This part carries a servo motor on its machine and holds the front bearing. Stations are in mm behind the mounting face; angles run counter-clockwise seen from the rear.

- Machine: 130 square flange, four M8 on a 145 circle at 45°, spigot 110 h7, 3 high.
- Bearing: 62 outside, stations 7.5 to 23.5, outer ring fixed. It takes 2330 N across and 490 N along.
- Bearing cover: 87.6 diameter, back face at 5.8; a 61.94 pilot on it enters the bearing's seat to 7.5 and presses only on the outer ring; four M4 on a 76 circle at 45°.
- Motor frame: joint at 17; its 123.99 lip enters 5.5 deep and must be sealed against spray. A 6 mm dowel stands out 4 at radius 68, 240°.
- Four M5 screws at radius 68, from 30° every 90°; heads 8.8 wide, 6.6 high, below the mounting face.
- Winding: outside radius 37, forward to 17.5, and to 11.8 beyond radius 43.
- Rotor: 73 diameter, turning, from 27 rearward; between it and the bearing the shaft is 38.
- 20,000 a year.

At 20,000 a year a die casting in A380 pays for its tool and gives ribs and bosses for nothing; the faces that fit are then turned.

The bearing is pressed into a 61.98 mm seat against a shoulder at 23.5 mm. Aluminium outgrows that fit after about 30 K, and the cover's clamp then holds the ring. The recess floor lies at 6 mm, 0.2 mm behind the cover, so the cover's screws clamp the bearing and not the casting. The seat's boss is 71 mm across at its end and fits inside the winding. Eight ribs tie it to the rim.

Notches 8.5 mm deep sink the M5 heads 1.9 mm below the mounting face. At the rear, a 124 mm bore centres the frame, and a wider step of 126.4 mm takes an O-ring. The dowel enters a slot 6.05 mm wide and 6.5 mm long toward the axis, so it sets the angle without fighting the bore.

The model, in build123d:

```python
"""Front flange."""

import functools
import math
from build123d import *

DRAFT = 1
CORE_DRAFT = 3
STOCK = 0.5  # on every face that is machined
LEAD_IN = 0.5
ROOT_R = 0.6  # in the inside corners of castings
EDGE_BREAK = 0.3  # where a turned face that lies open meets the cast skin
SIDE = 130
ARM_W = 85
SCOOP_R = 13
ARM_EDGE_R = 2
TIE_R = 68  # circle of the body screws and dowels
TIE_ANGLE = 30
DOWEL_ANGLE = 240
TIE_HOLE = 5.5
DOWEL_SLOT = (6.05, 6.5, 6)  # width, length toward the axis, depth: the dowel only clocks, the register centres
REGISTER_D = 124
LIP_L = 5.5
REGISTER_DEPTH = LIP_L + 0.3
ROOM_R = 61.5  # as cast
GLAND_D = 126.4
GLAND_W = 2
FLANGE_T = 12
FLANGE_L = 17
CORNER_D = 165
CORNER_R = 3
MOUNT_R = 72.5
MOUNT_HOLE = 9
SPIGOT_D = 110
SPIGOT_PLAY = 0.02  # h7
SPIGOT_H = 3
SPIGOT_CHAMFER = 0.8
NOTCH_W = 13.5
NOTCH_DEPTH = 8.5
RECESS_D = 89
RECESS_FLOOR = 6  # station
ARM_CORE = (39.2, 53.8, 3.2)  # far end and width
EAR_CORE = (46.3, 60.4, 4.6)  # place and size
FLANGE_WALL = 4
FRONT_BOSS_D = 71
FRONT_BOSS_END = 26  # station
FRONT_SHOULDER_D = 55
RIB_W = 3
RIB_COUNT = 8
SCREW_BOSS_D = 9
COVER_BOSS_END = 16  # station, well clear of the coil ends
COVER_NIP = 0.2  # gap under the cover, so that its screws clamp the bearing's outer ring
COVER_T = SPIGOT_H + RECESS_FLOOR - COVER_NIP
COVER_PILOT_H = 1.7
COVER_SCREW_R = 38
FRONT_BEARING = (30, 62, 16, 40.2)  # 6206, the largest that the cover's screws leave room for
FRONT_BEARING_AT = COVER_T + COVER_PILOT_H - SPIGOT_H
FRONT_SEAT_FIT = 0.02  # N7: the outer ring is pressed in
SOCKET = {3: (0.5, 5.5, 3, 2.5), 4: (0.7, 7, 4, 3), 5: (0.8, 8.5, 5, 4)}
COVER_TAP = (4, 7.2, 8.4)
DOWN = (Align.CENTER, Align.CENTER, Align.MAX)


def polar(radius, angle):
    return (radius * math.cos(math.radians(angle)), radius * math.sin(math.radians(angle)))


def circle_of(radius, count, start):
    return [polar(radius, start + k * 360 / count) for k in range(count)]


def slope(height, angle=CORE_DRAFT):
    return height * math.tan(math.radians(angle))


TIE_POINTS = circle_of(TIE_R, 4, TIE_ANGLE)
SPARE_POINTS = circle_of(TIE_R, 4, DOWEL_ANGLE)
DOWEL_POINT = SPARE_POINTS[0]
MOUNT_POINTS = circle_of(MOUNT_R, 4, 45)
COVER_POINTS = circle_of(COVER_SCREW_R, 4, 45)
FRONT_SEAT_END = FRONT_BEARING_AT + FRONT_BEARING[2]


def turned(points):
    """The solid of revolution about z of an outline given as (radius, z), or (radius, z, fillet)."""
    with BuildPart() as solid:
        with BuildSketch(Plane.XZ) as outline:
            Polygon(*[point[:2] for point in points], align=None)
            for radius, z, blend in (point for point in points if len(point) == 3):
                fillet(outline.vertices().sort_by_distance((radius, z, 0))[0], blend)
        revolve(outline.sketch, Axis.Z)
    return solid.part


def tapped_hole(size, thread, drilled):
    """A blind tapped hole that goes down from z = 0."""
    core = (size - SOCKET[size][0]) / 2
    return turned([(0, 0), (size / 2, 0), (size / 2, -thread), (core, -thread), (core, -drilled), (0, -drilled - slope(core, 20))])


def facing_front(z):
    """A face at z that looks toward the shaft end; x and y keep their sense in the places that it gives."""
    return lambda points: [Location((x, y, z), (180, 0, 0)) for x, y in points]


def inside_corners(part):
    """The sharp edges at which two faces of a part form a hollow."""
    sides = {}
    for face in part.faces():
        for edge in face.edges():
            sides.setdefault(edge, []).append((face.normal_at(edge @ 0.5), edge % 0.5))
    return ShapeList(edge for edge, ((a, along), *other) in sides.items() if other and a.cross(other[0][0]).dot(along) < -0.3)


@functools.cache
def body_section():
    with BuildSketch() as section:
        Rectangle(SIDE, ARM_W)
        Rectangle(ARM_W, SIDE)
        fillet(section.vertices().sort_by_distance((0, 0, 0))[:4], SCOOP_R)
        fillet([v for v in section.vertices() if max(abs(v.X), abs(v.Y)) > SIDE / 2 - 0.1], ARM_EDGE_R)
    return section.sketch


def dowel_slot():
    width, length, _ = DOWEL_SLOT
    with BuildSketch() as slot:
        with Locations(DOWEL_POINT):
            SlotOverall(length, width, rotation=DOWEL_ANGLE)
    return slot.sketch


def end_face(part, z):
    """The largest flat face of a part at the level z."""
    return part.faces().filter_by(Plane.XY).filter_by_position(Axis.Z, z - 0.01, z + 0.01).sort_by(SortBy.AREA)[-1]


def register_bore(face, way):
    """Outline (radius, z) of the bore that takes a lip of the frame and its O-ring, going in from a joint face."""
    return [(GLAND_D / 2 + 0.3, face), (GLAND_D / 2, face + way * 0.3), (GLAND_D / 2, face + way * GLAND_W), (REGISTER_D / 2 + 0.3, face + way * GLAND_W),
            (REGISTER_D / 2, face + way * (GLAND_W + 0.3)), (REGISTER_D / 2, face + way * REGISTER_DEPTH)]


def flange_front_bore():
    seat = (FRONT_BEARING[1] - FRONT_SEAT_FIT) / 2
    return [(RECESS_D / 2 + 0.3, -SPIGOT_H), (RECESS_D / 2, -SPIGOT_H + 0.3), (RECESS_D / 2, RECESS_FLOOR), (seat + LEAD_IN, RECESS_FLOOR),
            (seat, RECESS_FLOOR + LEAD_IN), (seat, FRONT_SEAT_END), (FRONT_SHOULDER_D / 2 - 1, FRONT_SEAT_END)]


def flange_spigot():
    spigot = (SPIGOT_D - SPIGOT_PLAY) / 2
    return [(spigot - SPIGOT_CHAMFER, -SPIGOT_H), (spigot, -SPIGOT_H + SPIGOT_CHAMFER), (spigot, 0)]


def flange_plate():
    with BuildSketch() as plate:
        Rectangle(SIDE, SIDE)
        Circle(CORNER_D / 2, mode=Mode.INTERSECT)
        fillet(plate.vertices(), CORNER_R)
    return plate.sketch


def flange_notches():
    with BuildSketch() as notches:
        with Locations([Location(point, 90 * k) for k, point in enumerate(TIE_POINTS)]):
            SlotCenterPoint((NOTCH_W / 2, 0), (0, 0), NOTCH_W)
    return notches.sketch


@functools.cache
def flange_casting():
    back, step = FLANGE_L + STOCK, FLANGE_L - LIP_L - 0.5
    web, wall = RECESS_FLOOR + FLANGE_WALL, RECESS_D / 2 + FLANGE_WALL
    seat, boss = FRONT_BEARING[1] / 2 - STOCK, FRONT_BOSS_D / 2
    front, floor = -SPIGOT_H - STOCK, FLANGE_WALL - 1
    room = turned([(0, back), (ROOM_R, back), (ROOM_R - slope(back - floor, DRAFT), floor, 1.5), (wall + slope(web - floor), floor, 1.5), (wall, web, 1.5),
                   (boss + slope(FRONT_BOSS_END - web), web, 2), (boss + slope(FRONT_BOSS_END - back), back)])
    hub = turned([(0, web), (boss + slope(FRONT_BOSS_END - web), web), (boss, FRONT_BOSS_END, 1), (0, FRONT_BOSS_END)])
    spigot = turned([(0, front), (SPIGOT_D / 2 + STOCK, front), (SPIGOT_D / 2 + STOCK + slope(SPIGOT_H), -STOCK, 0.6), (SPIGOT_D / 2 + 3, -STOCK), (SPIGOT_D / 2 + 3, 0), (0, 0)])
    bore = turned([(0, front), (RECESS_D / 2 - STOCK, front), (RECESS_D / 2 - STOCK - slope(COVER_T, 2), RECESS_FLOOR - STOCK, 0.8), (seat, RECESS_FLOOR - STOCK),
                   (seat - slope(FRONT_BEARING[2], DRAFT), FRONT_SEAT_END - STOCK, 0.8), (FRONT_SHOULDER_D / 2 + slope(3), FRONT_SEAT_END - STOCK),
                   (FRONT_SHOULDER_D / 2, FRONT_BOSS_END), (0, FRONT_BOSS_END)])
    section, plate, notches = body_section(), flange_plate(), flange_notches()
    with BuildPart() as casting:
        with BuildSketch(Plane.XY.offset(FLANGE_T)):
            add(plate)
        extrude(amount=FLANGE_T + STOCK, dir=(0, 0, -1), taper=DRAFT)
        with BuildSketch(Plane.XY.offset(FLANGE_T)):
            add(section)
        extrude(amount=back - FLANGE_T, taper=DRAFT)
        add(spigot)
        add(room, mode=Mode.SUBTRACT)
        add(hub)
        for k in range(RIB_COUNT):  # ribs from the bearing boss to the rim
            with BuildSketch(Plane.XY.offset(floor - 1).rotated((0, 0, k * 360 / RIB_COUNT))):
                with Locations(((boss + ROOM_R) / 2, 0)):
                    Rectangle(ROOM_R - boss + 2, RIB_W + 0.8)
            extrude(amount=step - floor + 1, taper=CORE_DRAFT)
        with BuildSketch(Plane.XY.offset(web - 1)):  # bosses for the cover screws
            with Locations(COVER_POINTS):
                Circle(SCREW_BOSS_D / 2)
        extrude(amount=COVER_BOSS_END - web + 1, taper=CORE_DRAFT)
        fillet(casting.edges().filter_by(Plane.XY).filter_by_position(Axis.Z, COVER_BOSS_END - 0.01, COVER_BOSS_END + 0.01).filter_by(lambda e: e.radius < SCREW_BOSS_D), 2)
        for angle in range(TIE_ANGLE, 360, 90):  # the wall bulges behind each notch
            with BuildSketch(Plane.XY.offset(floor - 1).rotated((0, 0, angle))):
                with Locations((ROOM_R + 1, 0)):
                    Ellipse(3.6, 7)
            extrude(amount=step - floor + 1, taper=2)
        fillet(inside_corners(casting.part).filter_by(lambda e: math.hypot((e @ 0.5).X, (e @ 0.5).Y) < ROOM_R + 0.1), ROOT_R)
        add(bore, mode=Mode.SUBTRACT)
        with BuildSketch(Plane.XY.offset(-STOCK)):  # notches sink the body screws below the mounting face
            add(notches)
        extrude(amount=NOTCH_DEPTH + STOCK, taper=2, mode=Mode.SUBTRACT)
        fillet(inside_corners(casting.part).filter_by(Plane.XY).filter_by_position(Axis.Z, NOTCH_DEPTH - 0.01, NOTCH_DEPTH + 0.01), ROOT_R)
        with BuildSketch(Plane.XY.offset(-STOCK)):  # cored for the mounting bolts
            with Locations(MOUNT_POINTS):
                Circle(MOUNT_HOLE / 2 - 0.3)
        extrude(amount=FLANGE_T + STOCK, taper=DRAFT, mode=Mode.SUBTRACT)
        with Locations([(x, y, back) for x, y in SPARE_POINTS]):  # the arms are cored out where they have no screw
            Cone(TIE_HOLE / 2 - slope(back - floor, DRAFT), TIE_HOLE / 2, back - floor, align=DOWN, mode=Mode.SUBTRACT)
        for angle in range(0, 360, 90):
            with BuildSketch(-Plane.XY.offset(back).rotated((0, 0, angle))):
                SlotArc(Edge.make_line(polar(TIE_R, TIE_ANGLE - 90), (ARM_CORE[0], -ARM_CORE[1])), ARM_CORE[2])
            extrude(amount=back - floor - 1, taper=DRAFT, mode=Mode.SUBTRACT)
        with BuildSketch(Plane.XY.offset(FLANGE_T)):  # and so are the ears, beside the bolts' seats
            with GridLocations(2 * EAR_CORE[0], 2 * EAR_CORE[1], 2, 2):
                Circle(EAR_CORE[2] / 2)
            with GridLocations(2 * EAR_CORE[1], 2 * EAR_CORE[0], 2, 2):
                Circle(EAR_CORE[2] / 2)
        extrude(amount=FLANGE_T / 2, dir=(0, 0, -1), taper=CORE_DRAFT, mode=Mode.SUBTRACT)
    return casting.part


casting = flange_casting()
front = turned([*flange_front_bore()[::-1], *flange_spigot(), (SIDE, 0), (SIDE, -2 * SPIGOT_H), (0, -2 * SPIGOT_H), (0, FRONT_SEAT_END)])
inner = ROOM_R - 1
joint = turned([(SIDE, FLANGE_L), *register_bore(FLANGE_L, -1), (inner, FLANGE_L - REGISTER_DEPTH), (inner, FLANGE_L + 1), (SIDE, FLANGE_L + 1)])
thread, slot = tapped_hole(*COVER_TAP), dowel_slot()
with BuildPart() as flange:
    add(casting)
    add([front, joint], mode=Mode.SUBTRACT)
    with Locations(MOUNT_POINTS):
        Hole(MOUNT_HOLE / 2)
    chamfer(end_face(flange.part, 0).edges().filter_by(lambda e: (e @ 0.5).length > SPIGOT_D / 2), EDGE_BREAK)
    with Locations(TIE_POINTS):
        Hole(TIE_HOLE / 2)
    with BuildSketch(Plane.XY.offset(FLANGE_L)):
        add(slot)
    extrude(amount=-DOWEL_SLOT[2], mode=Mode.SUBTRACT)
    with Locations(facing_front(RECESS_FLOOR)(COVER_POINTS)):
        add(thread, mode=Mode.SUBTRACT)

result = flange.part
```
